Please design the pin on which a drone's arm folds. The arm's knuckle is 22 mm wide with a 4 mm H7 bore. It sits between two supports, also bored 4 mm, whose centres are about 14.6 mm to either side of the knuckle's middle.

M4 lock nuts, 5 mm high, close the stack from both ends. Between their inner faces lie 37.1 mm of parts, disc springs among them, and one nut is turned until the springs press with 800 N. In flight the knuckle pulls sideways with 444 N. The joint turns through 90 degrees by hand, a few times a day, outdoors and without a seal. The pin must push in from one side with its first nut already on. We build 480 a year.

Bending settles the material. Half the pull, 222 N, acts at each support. With the load spread over the knuckle, that makes 222 x 9.1 = 2.0 N m in the middle, or about 330 MPa in a 4 mm pin. The springs add 65 MPa of tension. Soft stainless would be past its yield, so I take 420, turn it, and harden it to 48 HRC. Passivated, it stands rain without plating.

The middle 32 mm is ground to 3.97 mm, a running fit in the 4 mm bores. Each end has 9 mm of M4 thread. The pin is 50 mm long: 37.1 mm of stack and two 5 mm nuts leave about 1.5 mm showing at each end. The threads start some 2.5 mm inside the nuts' faces, so the nut can still move as the springs are set. There is no head, because the first nut serves as one. It is set on the pin with strong threadlocker beforehand, or the pin could turn in it as the other nut is tightened. Both ends are chamfered 0.5 mm.

The model, in FreeCAD:

```python
"""Pivot pin."""

import FreeCAD as App
import Part
from FreeCAD import Vector

LEAD_IN = 0.5
PIN_D = 4
PIN_PLAY = 0.03
PIN_L = 50
PIN_THREAD = 9


def rod(at, way, d, length):
    return Part.makeCylinder(d / 2, length, at, way)


ends = []
for end in (-1, 1):
    tip = rod(Vector(0, 0, end * PIN_L / 2), Vector(0, 0, -end), PIN_D, PIN_THREAD)
    rim = [e for e in tip.Edges if abs(e.CenterOfMass.z) > PIN_L / 2 - 1]
    ends.append(tip.makeChamfer(LEAD_IN, rim))

middle_l = PIN_L - 2 * PIN_THREAD
pin = rod(Vector(0, 0, -middle_l / 2), Vector(0, 0, 1), PIN_D - PIN_PLAY, middle_l)
pin = pin.multiFuse(ends).removeSplitter()

result = pin
Part.show(result)
```
